- Datum: shoulder axis where it meets the bracket's front face; X outward, Y toward the arm, Z up.
- Holds one shoulder drive of a delta robot, 10.5 kg, on the robot's body.
- Body: upright pad at X −115, from Y −60 to 40. M10 at Y −40 and 18, Z 22 and 90; Ø8 dowels at Y −11, same heights; Ø26 lead hole at Y −37, Z 56.
- Reducer, behind: pilot Ø110, eight M5 on Ø135, the first 22.5° from X. Its Ø80 output face lies 29 mm ahead of its seat and must stand at Y 7. A seal 80 × 100 × 10 runs on it.
- Two arm stops: spigot Ø20 × 3 and M12, at X 18, Z 105 and X −74, Z −55. Each takes 10 kN, up to 88 mm from the axis.
- Zeroing pin Ø10 at X 80, Z −42.
- Cover rails, behind: M5 at X ±61, Z −66 and 130.
- Cover and lid surround the plate. Inside they reach from Z −83 to 147 and, at the plate's back, to X ±93.7 at the bottom, where their corners are rounded R17, and ±104.5 at Z 124. Toward the body they leave Z −12 to 110 open for the foot.
- Carries off the motor's heat.
- 900 a year.

The reducer settles the plate: 29 mm from seat to output face, less 7 mm of projection, leaves 22 mm. From behind, the Ø110 pilot goes 11 mm deep; from the front, a Ø100 bore takes the seal.

A foot 18 mm thick crosses the plate's edge like the bar of a T, from Y −56 to 36, so there are screws on both sides of the plate. A stop blow is the worst load: 10 kN × 88 mm = 880 N·m, shared by two pairs of screws 68 mm apart, 6.5 kN a screw. R9 fillets join the foot's ends to the plate's edge; along the plate's two faces the inner corners are square. There a screw's 6.5 kN, 18 mm from the plate, bends a strip of foot 40 mm high and 18 mm thick: 117 N·m / 2,160 mm³ = 54 MPa, where 6061-T6 yields at 240 MPa or more.

6061 conducts the motor's heat well and keeps the head light. I mill the bracket from T-shaped stock, so that pilot, seal bore, stop seats and zeroing hole keep their places to each other.

On the foot, one dowel has a round hole and the other a slot with 1 mm of freedom toward the first.

The model, in CadQuery:

```python
"""Drive bracket."""

import math
import cadquery as cq

SHOULDER_R = 200
SHOULDER_RANGE = (-43, 100)
PIPE = 9.728  # G1/8
PITCH = {3: 0.5, 4: 0.7, 5: 0.8, 6: 1, 8: 1.25, 10: 1.5, 12: 1.75, 16: 2, PIPE: 0.907}
CLEARANCE = {3: 3.4, 4: 4.5, 5: 5.5, 6: 6.6, 8: 9, 10: 11}
TAP_DRILL = {3: 2.5, 4: 3.3, 5: 4.2, 6: 5, 8: 6.8, 10: 8.5, 12: 10.2, 16: 14, PIPE: 8.8}
DRILL_POINT = 140
LEAD_IN = 0.5
SLOT_FLOAT, SLOT_PLAY = 1, 0.03  # the second dowel of a pair stands in a slot that points at the first: its room each way along it, and across
PAD_X = 85
BRACKET_T = 22
BRACKET_Z, BRACKET_HALF, BRACKET_CORNER = (-82, 144), (92.5, 102), (17, 10)  # at the bottom, at the top
FOOT_T, FOOT_Y, FOOT_Z, FOOT_BLEND = 18, (-56, 36), (0, 106), 9
FOOT_X = PAD_X - SHOULDER_R
FOOT_SCREWS = [(y, z) for y in (-40, 18) for z in (22, 90)]
FOOT_DOWELS = [(-BRACKET_T / 2, z) for z in (22, 90)]
WINDOW_Y = -37
WINDOW_Z = 56
WINDOW_D = 26
SEAL_D, SEAL_W = 100, 10
STOP_ALONG, STOP_PAST = (88, 70), 3  # upper and lower stop: where along the hub its flat meets them, so many degrees past the soft limits
STOP_SPIGOT = (20, 3)
STOP_SLEEVE, STOP_SCREW = (46, 52), 12  # 90 Shore A: about 25 J in 6 mm, at 10 kN
ZERO_PIN, ZERO_PIN_X = (10, 16), 80  # hole for the mastering pin: the hub's flat rests on that pin when the arm is level
COVER_WALL = 3
COVER_FLOOR = (-86, -60)  # under the reducer, under the motor
LID_Z = (110, 150)
RAIL_Z = COVER_FLOOR[0] + COVER_WALL
RAIL_SCREW = (61, -66)  # X and Z on the bracket's back
RAIL_FLIP = RAIL_Z + LID_Z[1] - COVER_WALL  # the lid's rail is the cover's, turned over
SHOULDER_GEAR = dict(pilot=110, bolt_circle=135)
HUB_NECK_H = 74


def polar(r, angle):
    return r * math.cos(math.radians(angle)), r * math.sin(math.radians(angle))


def ring_of(count, diameter, start=0):
    return [polar(diameter / 2, start + 360 * k / count) for k in range(count)]


def sink(places, corners):
    """The turned shape of a hole, down from each of the places."""
    tool = cq.Workplane("XZ").polyline([(0, 0), *corners]).close().revolve(360, (0, 0), (0, 1)).val()
    return places.eachpoint(lambda loc: tool.moved(loc), True)


def point_length(d, point=DRILL_POINT):
    return d / 2 / math.tan(math.radians(point / 2))


def bored(places, d, depth, lead=0):
    """A through or flat-bottomed hole down from each place, with a lead-in."""
    return sink(places, [*([(d / 2 + lead, 0), (d / 2, -lead)] if lead else [(d / 2, 0)]), (d / 2, -depth), (0, -depth)])


def tap_drill_depth(size, depth):
    return depth + 3 * PITCH[size]


def tapped(places, size, depth):
    """A blind thread, with its tap drill three pitches deeper."""
    core, floor = TAP_DRILL[size] / 2, tap_drill_depth(size, depth)
    return sink(places, [(size / 2, 0), (size / 2, -depth), (core, -depth), (core, -floor), (0, -floor - point_length(2 * core))])


def dowel_hole(places, d, depth):
    """Reamed to depth, in a hole drilled a little smaller and deeper."""
    core = d / 2 - 0.1
    return sink(places, [(d / 2 + 0.3, 0), (d / 2, -0.3), (d / 2, -depth), (core, -depth), (core, -depth - 1), (0, -depth - 1 - point_length(2 * core))])


STOP_ASIDE = (HUB_NECK_H + STOP_SLEEVE[0]) / 2
STOPS = [
    polar(math.hypot(along, STOP_ASIDE), math.degrees(math.atan2(-side * STOP_ASIDE, along)) - limit - side * STOP_PAST)
    for side, along, limit in zip((-1, 1), STOP_ALONG, SHOULDER_RANGE)
]
ZERO_PIN_AT = (ZERO_PIN_X, -(HUB_NECK_H + ZERO_PIN[0]) / 2)
RAIL_SCREWS = [(side * RAIL_SCREW[0], z) for z in (RAIL_SCREW[1], RAIL_FLIP - RAIL_SCREW[1]) for side in (-1, 1)]


def on_back(points):
    """Places on the bracket's back, from X and Z."""
    return cq.Workplane("XZ", origin=(0, -BRACKET_T, 0)).pushPoints(points)


def on_front(points):
    """Places on the bracket's front, from X and Z."""
    return cq.Workplane("ZX").pushPoints([(z, x) for x, z in points])


def on_foot(points):
    """Places on the foot's outer face, from Y and Z."""
    return cq.Workplane("ZY", origin=(FOOT_X, 0, 0)).pushPoints([(z, y) for y, z in points])


gear = SHOULDER_GEAR
foot_h = FOOT_Z[1] - FOOT_Z[0]

# plate
bracket = (
    cq.Workplane("XZ")
    .polyline([(-BRACKET_HALF[0], BRACKET_Z[0]), (BRACKET_HALF[0], BRACKET_Z[0]), (BRACKET_HALF[1], BRACKET_Z[1]), (-BRACKET_HALF[0], BRACKET_Z[1])])
    .close()
    .extrude(BRACKET_T)
    .edges("|Y").edges("<Z").fillet(BRACKET_CORNER[0])
    .edges("|Y").edges(">Z").fillet(BRACKET_CORNER[1])
)

# foot, blended into the plate's edge
bracket = (
    bracket.union(cq.Workplane("XY", origin=(FOOT_X, -BRACKET_T, FOOT_Z[0])).box(2 * FOOT_T, BRACKET_T, foot_h, centered=False))
    .edges(cq.selectors.BoxSelector((-BRACKET_HALF[0] - 1, -BRACKET_T, FOOT_Z[0] - 1), (-BRACKET_HALF[0] + 1, 0, FOOT_Z[1] + 1)))
    .fillet(FOOT_BLEND)
    .union(cq.Workplane("XY", origin=(FOOT_X, FOOT_Y[0], FOOT_Z[0])).box(FOOT_T, FOOT_Y[1] - FOOT_Y[0], foot_h, centered=False))
)

# holes in the plate
bracket = (
    bracket.cut(bored(on_back([(0, 0)]), gear["pilot"], BRACKET_T - SEAL_W - 1, LEAD_IN))
    .cut(bored(on_front([(0, 0)]), SEAL_D, BRACKET_T, LEAD_IN))
    .cut(tapped(on_back(ring_of(8, gear["bolt_circle"], 22.5) + RAIL_SCREWS), 5, 14))
    .cut(bored(on_front(STOPS), STOP_SPIGOT[0], STOP_SPIGOT[1] + 0.5, LEAD_IN))
    .cut(bored(on_front(STOPS), STOP_SCREW, BRACKET_T))
    .cut(dowel_hole(on_front([ZERO_PIN_AT]), *ZERO_PIN))
)

# holes in the foot
bracket = (
    bracket.cut(bored(on_foot(FOOT_SCREWS), CLEARANCE[10], FOOT_T))
    .cut(dowel_hole(on_foot(FOOT_DOWELS[:1]), 8, 14))
    .cut(bored(on_foot([(WINDOW_Y, WINDOW_Z)]), WINDOW_D, FOOT_T))
)

# slot for the second dowel, with a lead-in
for width, deep, taper in ((8 + SLOT_PLAY, 14, 0), (8 + SLOT_PLAY + 2 * LEAD_IN, LEAD_IN, 45)):
    bracket = bracket.cut(
        cq.Workplane("YZ", origin=(FOOT_X, *FOOT_DOWELS[1]))
        .slot2D(2 * SLOT_FLOAT + width, width, 90)
        .extrude(deep, taper=taper)
    )

result = bracket
```
